On top of a robot's mast we need a level seat for a camera head. The head must come off with its seat as one unit, from the front.

Datum: the tower's axis at the seat's upper face.
- Camera head: a flat ring, 95 mm outside and 68 inside, with three M4 threads on an 82 mm circle, one of them at the rear. A camera lead passes down a 47 mm bore in its centre.
- Mast: open at the front. Its inner faces at 25 mm below the datum are 66.6 mm from the axis at the rear and 51.4 at 60° either side of the rear. They lean inward going up, by 6° and 8°. They have 5 mm holes at that height: one at the rear, two at each side, 15 mm from the middle.
- A cloth top rests on the seat. Its edges lie 70 mm from the axis at the rear, then 54, 66 and 52 at the front.

The head weighs 1 kg, centred 74 mm up; allow 10 g. We build six a year.

The seat is one laser-cut piece of 2 mm 5052 with three tabs folded down inside the mast. The rear tab is 20 mm wide and the side tabs 48 mm, each leaning with its face. With the front free of tabs, plate and head slide in together from there.

The tabs carry five M4 clinch nuts. Their screws then go in from outside the mast, where a key reaches them.

The plate has three 4.5 mm holes for the ring and a 47 mm hole for the lead. It runs forward almost to the cloth's edge, so the cloth top is supported there.

At 10 g the head tips with 98 x 74 = 7,250 N mm. The rear screw is 61.5 mm behind the other two, so it pulls with about 118 N. It stands some 23 mm from the rear tab, and the stiff ring spreads the rest. How much the thin plate lets the camera shake is to be tested. The plate is tumbled and powder coated.

The part in FreeCAD (millimetres):

```python
"""Head plate. The origin is on the tower's axis, 596 mm below the seat's upper face; +x points to the rear."""

import math
import FreeCAD as App
import Part
from FreeCAD import Vector

CLEAR = {2: 2.4, 3: 3.4, 4: 4.5, 5: 5.5, 6: 6.6}
CLINCH_HOLE = 5.4
SHEET, BEND_R = 2, 2
THICK_SHEET = 3  # the mast
CROWN = (596, 70, 54, 66, 52)
BIB = (425, 88, 78, 114, 128)  # both rows: height, then how far the cloth's faces lie from the axis, from rear to front
UPPER = (BIB, CROWN)
CLOTH = 0.5
TAPE_T = 2.5
FRAME_IN = CLOTH + TAPE_T
TAB_L = 30
TAB_SCREW = 22
HEAD_TABS = [(5, 0, 48, (-15, 15)), (0, 0, 20, (0,)), (1, 0, 48, (-15, 15))]
HEAD_Z = CROWN[0]
COLLAR_PCD = 82
SEAT_BORE = 47
UP = Vector(0, 0, 1)


def polar(r, angle):
    return r * math.cos(math.radians(angle)), r * math.sin(math.radians(angle))


def ring(pcd, count, start=0):
    return [polar(pcd / 2, start + 360 * k / count) for k in range(count)]


def both_sides(half):
    """An outline that is symmetric about the x axis, from its right half."""
    return [*half, *((x, -y) for x, y in reversed(half))]


def hexagon(row):
    return [(60 * k, row[column]) for k, column in enumerate((1, 2, 3, 4, 3, 2))]


def drilled(shape, places, d, depth):
    """Holes down from places on a face that looks up."""
    return shape.cut([Part.makeCylinder(d / 2, depth, p, -UP) for p in places])


def hanging_tab(tier, z, frame, k, middle, width, screws):
    """A tab with its bend and screw holes, and the ends of the bend's axis."""
    (azimuth, low), (_, high) = (hexagon(row)[k] for row in tier)
    lean = math.atan2(low - high, tier[1][0] - tier[0][0])
    out = Vector(math.cos(lean), 0, math.sin(lean))
    down = Vector(math.sin(lean), 0, -math.cos(lean))
    halfway = (out + UP).normalize()
    inner, outer = BEND_R, BEND_R + SHEET

    # drawn at the rear, then turned to its face of the tower
    axis_z = z - outer
    axis_x = low - (FRAME_IN + frame + outer + (axis_z - tier[0][0]) * out.z) / out.x
    axis = Vector(axis_x, middle - width / 2, axis_z)
    outside = [axis + out * outer + down * TAB_L, axis + out * outer, axis + UP * outer]
    inside = [axis + out * inner + down * TAB_L, axis + out * inner, axis + UP * inner]
    section = Part.Wire([
        Part.LineSegment(outside[0], outside[1]).toShape(),
        Part.Arc(outside[1], axis + halfway * outer, outside[2]).toShape(),
        Part.LineSegment(outside[2], inside[2]).toShape(),
        Part.Arc(inside[2], axis + halfway * inner, inside[1]).toShape(),
        Part.LineSegment(inside[1], inside[0]).toShape(),
        Part.LineSegment(inside[0], outside[0]).toShape(),
    ])
    tab = Part.Face(section).extrude(Vector(0, width, 0))
    for u in screws:
        place = axis + down * TAB_SCREW + Vector(0, width / 2 + u, 0)
        tab = tab.cut(Part.makeCylinder(CLINCH_HOLE / 2, outer + 1, place, out))

    turn = App.Rotation(UP, azimuth)
    ends = [turn.multVec(axis + Vector(0, y, 0)) for y in (0, width)]
    return tab.rotated(Vector(0, 0, 0), UP, azimuth), ends


tabs, roots = [], []
for head_tab in HEAD_TABS:
    tab, ends = hanging_tab(UPPER, HEAD_Z, THICK_SHEET, *head_tab)
    tabs.append(tab)
    roots += [(end.x, end.y) for end in ends]

points = [Vector(x, y, HEAD_Z) for x, y in [*roots, *both_sides([(-10, 59), (-16, 63), (-46, 47), (-50, 40)])]]
plate = Part.Face(Part.makePolygon([*points, points[0]])).extrude(Vector(0, 0, -SHEET))
plate = plate.multiFuse(tabs).removeSplitter()
plate = drilled(plate, [Vector(x, y, HEAD_Z) for x, y in ring(COLLAR_PCD, 3)], CLEAR[4], SHEET)
plate = drilled(plate, [Vector(0, 0, HEAD_Z)], SEAT_BORE, SHEET)

result = plate
Part.show(result)
```
